A small air cylinder needs a guide that keeps its aluminium piston off the anodised bore.
- Bore: 40 mm.
- Piston: 39.4 mm across, with a groove 37 mm in diameter and 2.1 mm wide for this part. The piston is one piece, so the guide must pass over its rim by hand.
- Motion: 40 mm strokes at up to 500 mm/s, greased.
- The load has its own guide; only the weight of rod and piston and small misalignments rest here.
- Temperature: -10 to 60 °C. It must not jam in the bore when warm.
- 20,000 a year.

Acetal slides well on anodised aluminium with a little grease and springs back after being opened. At 20,000 a year it is injection moulded to its finished shape.

The outside is 39.92 mm. That leaves 0.04 mm a side in the bore while the piston has 0.3 mm, so the plastic always touches first. The inside is 37 mm and rests on the groove's floor, and the 2 mm width leaves 0.1 mm of play in the groove.

A closed ring couldn't pass the 39.4 mm rim, so it has a gap of 1.5 mm and is sprung over. The gap also takes up the heat: from 20 to 60 °C the ring grows about 121 x 0.00011 x 40 = 0.5 mm round its length, which closes a third of the gap and doesn't press it against the bore.

The part in FreeCAD (millimetres):

```python
"""Wear ring."""

import FreeCAD as App
import Part
from FreeCAD import Vector

BORE = 40
WEAR_GROOVE_D = 37
WEAR_D = BORE - 0.08  # it meets the bore before the piston can
WEAR_W = 2
WEAR_GAP = 1.5

ring = Part.makeCylinder(WEAR_D / 2, WEAR_W)
ring = ring.cut(Part.makeCylinder(WEAR_GROOVE_D / 2, WEAR_W))
gap = Part.makeBox(BORE, WEAR_GAP, WEAR_W, Vector(0, -WEAR_GAP / 2, 0))
ring = ring.cut(gap).removeSplitter()

result = ring
Part.show(result)
```
